We need a carrier for each front castor of a home robot, 600 a year. The castor is too tall to hang under the chassis, so it must hang from something higher.

Take the castor's swivel axis as x 0, y 0, with x ahead and z from the floor. The castor is 61 high. Its top plate is 36 square, with four M3 holes on a 26 square. Its wheel sweeps a radius of 35 as it swivels; keep 38 free round the wheel. The chassis, a 4 mm steel plate with its top at z 29, ends at x −38, and you may use it from there back to x −72, where a standoff of the cover is in the way. A cover lies overhead at z 73.

When the robot rocks onto one front castor, the tread pushes up with 140 N, at worst 10 ahead of the axis. Floors are dry.

The castor's plate must sit at z 61 and the chassis lies at z 29, so the carrier is a step. A Z bent from one 4 mm steel strip does that without a weld, and laser and press brake need no tooling.

The strip is 36 wide, like the castor's plate. Its upright web has its front face at x −38, at the edge of the free circle and 3 clear of the wheel's sweep. The upper deck, z 61 to 65, stays 8 under the cover. The inside bend radius is 4.

The foot runs back to x −70 and has two 4.5 holes at x −56. That line is the weakest section: 140 N × 66 mm = 9.2 N m on (36 − 9) × 4² / 6 = 72 mm³ gives 128 MPa, against 235 at yield.

The four castor holes are tapped M3 in the deck, so the castor is screwed on from below and no nuts are needed. Zinc plating protects the cut edges.

The part in OpenSCAD (millimetres):

```openscad
// Castor bridge. About a front castor's axis.

$fn = 96;

CLEAR_4 = 4.5;
CHASSIS_Z = 25;
CHASSIS_T = 4;
CHASSIS_TOP = CHASSIS_Z + CHASSIS_T;
CASTOR_H = 61;
CASTOR_ROOM = 38;
CASTOR_PLATE = 36;
CASTOR_HOLES = [for (a = [-13, 13], b = [-13, 13]) [a, b]];
// from the front castor's axis
BRIDGE_T = 4;
BRIDGE_R = 4;
BRIDGE_HEEL = -70;
BRIDGE_HOLES = [[-56, -9], [-56, 9]];
FAR = 600;

t = BRIDGE_T;
r = BRIDGE_R;
low = CHASSIS_TOP;
high = CASTOR_H;
web = -CASTOR_ROOM;
end = CASTOR_PLATE / 2;

// Points of an arc about a centre, from angle a to angle b.
function arc(centre, radius, a, b, steps = $fn / 4) =
    [for (i = [0 : steps])
        let (angle = a + (b - a) * i / steps)
        centre + radius * [cos(angle), sin(angle)]];

// An outline in x and height, drawn out evenly to both sides of y = 0.
module across(width) {
    rotate([90, 0, 0])
        linear_extrude(width, center = true)
            children();
}

module rods(d, places) {
    for (at = places)
        translate(at)
            cylinder(d = d, h = 2 * FAR, center = true);
}

module section() {
    low_bend = [web - t - r, low + t + r];
    high_bend = [web + r, high - r];
    polygon(concat(
        [[BRIDGE_HEEL, low]],
        arc(low_bend, r + t, -90, 0),
        arc(high_bend, r, 180, 90),
        [[end, high], [end, high + t]],
        arc(high_bend, r + t, 90, 180),
        arc(low_bend, r, 0, -90),
        [[BRIDGE_HEEL, low + t]]
    ));
}

module bridge() {
    difference() {
        across(2 * end) section();
        rods(CLEAR_4, BRIDGE_HOLES);
        rods(3, CASTOR_HOLES);
    }
}

bridge();
```
